This stub axle carries the unsprung front wheel of a tracked firefighting robot, the first to land when the robot drops off a kerb.

- Datum: z = 0 on the inner face of the supporting plates, outward positive. They are 8 and 20 mm thick, stacked, with a reamed 20 mm hole.
- Behind them there is 42 mm to the plane of the hull's side. The hull's underside is 38 mm above the axle's centre line.
- The wheel has two ball bearings of 20 mm bore. Their outer faces lie at z 39 and z 115.
- The wheel must come off outward, with the axle left in place.
- Shock: 10 kN upward at z 77.
- The axle must be held from turning while it is fitted.
- It is stored wet, with grit around it.
- 200 a year.

At the journal's shoulder, z 39, the shock gives 10 kN × 38 mm = 380 N m, or 484 MPa on a 20 mm section. Where the plates begin to hold the axle, z 26.5, behind a 1.5 mm chamfer on their hole, it is 505 N m. If the flange carried none of that, the section would see 646 MPa. Quenched and tempered 42CrMo4 yields at about 650 MPa in this bar size; C45 would bend.

These sums leave out the notches. With sharp inside corners at z 28 and z 39, repeated shocks could soon start a crack there. So the corner at z 39 has a 0.8 mm radius, which clears the 1 mm corner of a 6204 bearing, and the one at z 28 a 1 mm radius. To clear that one, I ask the outer plate's designer for the 1.5 mm chamfer on the outer edge of its hole. Even in these radii the stress is about double, some 1000 MPa at z 39, so the skin yields at a full shock and many of them can still start a crack: whenever its bearings are changed, the axle is to be taken out too, since the flange hides the corner at z 28, and checked for cracks at both corners.

I turn it from bar. A 40 mm flange, 9 mm thick, bears on the outer plate and spreads the moment. The M16 root takes a nut behind the plates, and its end has two flats, 10 mm apart, for a spanner. The nut, 24 mm across flats, barely spans the 20 mm hole, so a hard washer of 17 x 30 x 3 mm goes under it. The whole root reaches 36 mm back, inside the 42 mm.

The journal is 0.1 mm longer than the bearing span, so an end washer on an M8 screw keeps the wheel without squeezing the bearings. Journal and seat are turned to 19.97 mm, which leaves room for zinc plating.

The model, in CadQuery:

```python
"""Front axle."""

import cadquery as cq

SIDES = (-1, 1)  # left, right
PITCH = {3: 0.5, 4: 0.7, 5: 0.8, 6: 1, 8: 1.25, 10: 1.5, 12: 1.75, 16: 2}  # ISO 261 coarse threads
TRACK_Y = 353
HUB_W = 76
WHEEL_Y = TRACK_Y - HUB_W / 2
FRAME_Y = 276
FRAME_T = 8
CARRIER_T = 20


def tapped(body, d, depth):
    """A blind thread that goes down from the top face, with the tap drill's run-out under it."""
    body = body.faces(">Z").workplane(origin=(0, 0, 0)).hole(d, depth)
    return body.faces(">Z").workplane(origin=(0, 0, 0)).hole(round(d - PITCH[d], 1), depth + 3 * PITCH[d])


ROOT_FLATS = (10, 26)  # a spanner holds the pin by them while its nut is tightened; size, and where they start
JOURNAL_R = 9.985  # g6 once it is plated
FLANGE_FILLET, SHOULDER_FILLET = 1, 0.8  # against cracks; a 1.5 mm chamfer on the outer plate's hole clears the first, the bearing's 1 mm corner the second


def spanner_flats(size, z):
    """Cutters for two flats from z below the plates' inner face on, towards the root's end."""
    return (
        cq.Workplane("XY", origin=(0, 0, -z))
        .pushPoints([(side * (size / 2 + 3), 0) for side in SIDES])
        .rect(6, 40)
        .extrude(-20)
    )


def make_front_axle():
    thickness = FRAME_T + CARRIER_T
    wheel_z = WHEEL_Y - FRAME_Y
    end_z = wheel_z + HUB_W + 0.1

    # quenched and tempered bar: 480 MPa at 10 kN
    axle = (
        cq.Workplane("XZ")
        # The M16 root and the pilot in the plates, from the root's end to the rim of the flange; z = 0 is the plates' inner face.
        .moveTo(0, -36)
        .lineTo(5.5, -36)
        .lineTo(6, -35.5)
        .lineTo(6, -ROOT_FLATS[1])
        .lineTo(6.5, -ROOT_FLATS[1])
        .lineTo(8, -ROOT_FLATS[1] + 1.5)
        .lineTo(8, -1)
        .lineTo(6.5, -1)
        .lineTo(6.5, 2)
        .lineTo(JOURNAL_R - 0.5, 2)
        .lineTo(JOURNAL_R, 2.5)
        .lineTo(JOURNAL_R, thickness - FLANGE_FILLET)
        .tangentArcPoint((JOURNAL_R + FLANGE_FILLET, thickness), relative=False)
        .lineTo(20, thickness)
        .lineTo(20, wheel_z - 3)
        .lineTo(19, wheel_z - 2)
        .lineTo(13.5, wheel_z - 2)
        # The end of an axle whose wheel starts at wheel_z.
        .lineTo(13.5, wheel_z)
        .lineTo(JOURNAL_R + SHOULDER_FILLET, wheel_z)
        .tangentArcPoint((JOURNAL_R, wheel_z + SHOULDER_FILLET), relative=False)
        .lineTo(JOURNAL_R, end_z - 0.8)
        .lineTo(JOURNAL_R - 0.8, end_z)
        .lineTo(0, end_z)
        .close()
        .revolve(360, (0, 0, 0), (0, 1, 0))
    )
    return tapped(axle, 8, 16).cut(spanner_flats(*ROOT_FLATS))


result = make_front_axle()
```
